A small dredge carries its winch on four sloping tube legs. Each leg stands on a flat steel strap on the raft's deck, and this part makes that foot.

Datum: the point where the leg's axis meets the strap's top face.
- The leg is a 25 mm tube that rises at 53.3° to the strap. Its end is cut square and starts 9.5 mm up the axis.
- The strap is 8 mm thick and about 80 mm wide here; its inner end is 23 mm from the datum.
- A 12 mm hole in the strap at the datum must stay open to the leg's bore, for air and zinc in the galvanising bath.
- The leg pushes with up to 1.4 kN along its axis.
- Outdoors, over fresh water.
- 240 a year.

The leg's end is square, but the strap meets it at 53.3°. Only the low edge of the tube would touch, which leaves a wedge-shaped gap to fill with weld. A short sleeve with one mitre closes that gap.

- **Stock:** S355 tube, 30 mm outside with a 2.5 mm wall. Its 25.0 mm bore would bind on the 25 mm leg, so it is bored out to 25.2 mm from the square end. That leaves a 2.4 mm wall, and slides over the leg.
- **Mitre:** 36.7° from square, so the cut lies flat on the strap all round. The other end is square, so two saw cuts and the boring make the part.
- **Length:** 45 mm on the axis, 34 mm on the short side and 56 mm on the long one. About 35 mm of it holds the leg.
- **Load:** 1.4 kN on 208 mm² is 7 MPa, so the fit sets the wall, not the push.

The open bore stands over the strap's hole and lets the zinc drain. It is galvanised with the welded frame.

CAD program (OpenSCAD, mm):

```openscad
// Leg socket. A mitred stub that stands the square end of a leg on its strap.
// The origin is the datum, and +z runs up the leg's axis, so the strap's face lies aslant.

$fn = 96;

FLOAT_Z = 896;
FLOAT_H = 93;
DECK_Z = FLOAT_Z + FLOAT_H;
HOOP_Z = 1583;
STRAP_T = 8;
FOOT_XY = 372;
HOOP_HALF = 91;
HOOP_Y = 38;
FOOT = [FOOT_XY, FOOT_XY, DECK_Z + STRAP_T];
LEG = [HOOP_HALF, HOOP_Y, HOOP_Z] - FOOT;
LEG_WAY = LEG / norm(LEG);
LEG_SLOPE = asin(LEG_WAY[2]);
SOCKET_D = 30;
SOCKET_WALL = 2.4;
SOCKET_L = 45;
eps = 0.01;

module below_strap_face(size) {
    rotate([0, LEG_SLOPE - 90, 0])
        translate([-size / 2, -size / 2, -size])
            cube(size);
}

difference() {
    translate([0, 0, -SOCKET_D])
        cylinder(h = SOCKET_D + SOCKET_L, d = SOCKET_D);
    translate([0, 0, -SOCKET_D - eps])
        cylinder(h = SOCKET_D + SOCKET_L + 2 * eps, r = SOCKET_D / 2 - SOCKET_WALL);
    below_strap_face(4 * SOCKET_D);
}
```
